- Keeps gear oil away from the cables that run up through a hollow reducer in a robot's base.
- Datum: the reducer carrier's lower face, heights upward.
- Carrier: seat 84 mm across and 18 deep, then an 81 mm passage. The tube stands still with it.
- Below the face, the base has a recess 98 mm across and 3.3 deep.
- A gear with an 84 mm bore turns round the tube between 112 and 205 mm, and must not touch it.
- A lip seal for an 80 mm shaft sits at 206 to 216 mm and turns with the column, at up to 23 rpm.
- Cables are drawn through: at least 65 mm clear, no sharp edges.
- Oil outside, dry inside; 1,000 a year.

Two joints must be oil-tight: a fixed one in the carrier and a turning one at the top. A C45 tube, turned, then induction-hardened and ground where the lip runs, serves both. The lip needs a track of at least 45 HRC; it would wear a groove into soft C45, and the oil would pass.

It is 79.96 mm outside and 72 inside. The 4 mm wall leaves 2 mm to the gear that turns round it. At the foot, a land of 84.08 mm is pressed into the 84 mm seat. Behind it the diameter drops to 83.8, with a groove for a 1.5 mm O-ring, so the seal does not depend on the press fit.

A collar 94 mm across and 3 thick sets the depth. It lies in the base's recess with 0.3 mm to spare, so the liner cannot creep out. The top reaches 224 mm and tapers over its last 3 mm, to enter the lip without cutting it. Both ends of the bore are flared for the cables.

The model, in CadQuery:

```python
"""A1 liner."""

import cadquery as cq

BORED_PLAY = 0.04  # off the diameter of what goes into a seat

# hollow cycloidal reducer 448, 39 to 1, 6 kN m
GEAR_BORE = 80
WHEEL_TOP = 189
BEARING_WIDTH = 13
LINER_BORE = 72

LINER_STEP, LINER_SEAT = 4, 18  # a hollow carrier's seat for the liner: so much wider than the liner's tube, and so deep


def groove_floor(seat, cord):
    """The bore of an O-ring that this seat squeezes by a sixth."""
    return seat - cord * 5 / 3


SEAL_WIDTH = 10
COLLAR_WIDTH, COLLAR = 7, 3
LINER_TIGHT, LINER_LAND = 0.08, 9  # the press fit next to the collar, and its length
LINER_CORD, LINER_CORD_AT = 1.5, 12.5
LINER_GROOVE = (LINER_CORD_AT - 1.1, LINER_CORD_AT + 1.1)

upper_bearing = WHEEL_TOP + 3
seal_top = upper_bearing + BEARING_WIDTH + 1 + SEAL_WIDTH


def liner_profile():
    """Collar, press fit, the O-ring's land, and the tube with its taper for the lip seal."""
    r, seat, top = (GEAR_BORE - BORED_PLAY) / 2, (GEAR_BORE + LINER_STEP) / 2, seal_top + 8
    tight, easy = seat + LINER_TIGHT / 2, seat - 0.1
    return [(r + COLLAR_WIDTH, -COLLAR), (r + COLLAR_WIDTH, 0), (tight, 0), (tight, LINER_LAND - 0.5), (easy, LINER_LAND),
            (easy, LINER_SEAT - 2), (r, LINER_SEAT - 1), (r, top - 3), (r - 1, top)]


def liner_mouths():
    """Both ends of the bore are flared, so that the cables meet no edge; each from its end inward."""
    inner, (outer, top) = LINER_BORE / 2, liner_profile()[-1]
    flare = outer - inner - 0.5
    return [[(inner + flare, z), (inner + flare / 3, z + inward * flare), (inner, z + inward * 3 * flare)]
            for z, inward in ((top, -1), (-COLLAR, 1))]


def make_liner():
    """Keeps the oil from the cables; it is pressed into the carrier up to its collar, and stays fixed to it."""
    upper, lower = liner_mouths()
    seat = GEAR_BORE + LINER_STEP
    groove = (
        cq.Workplane("XY", origin=(0, 0, LINER_GROOVE[0]))
        .circle(seat / 2)
        .circle(groove_floor(seat, LINER_CORD) / 2)
        .extrude(LINER_GROOVE[1] - LINER_GROOVE[0])
    )
    return (
        cq.Workplane("XZ")
        .polyline(liner_profile() + upper + lower[::-1])
        .close()
        .revolve(360, (0, 0, 0), (0, 1, 0))
        .cut(groove)
    )


result = make_liner()
```
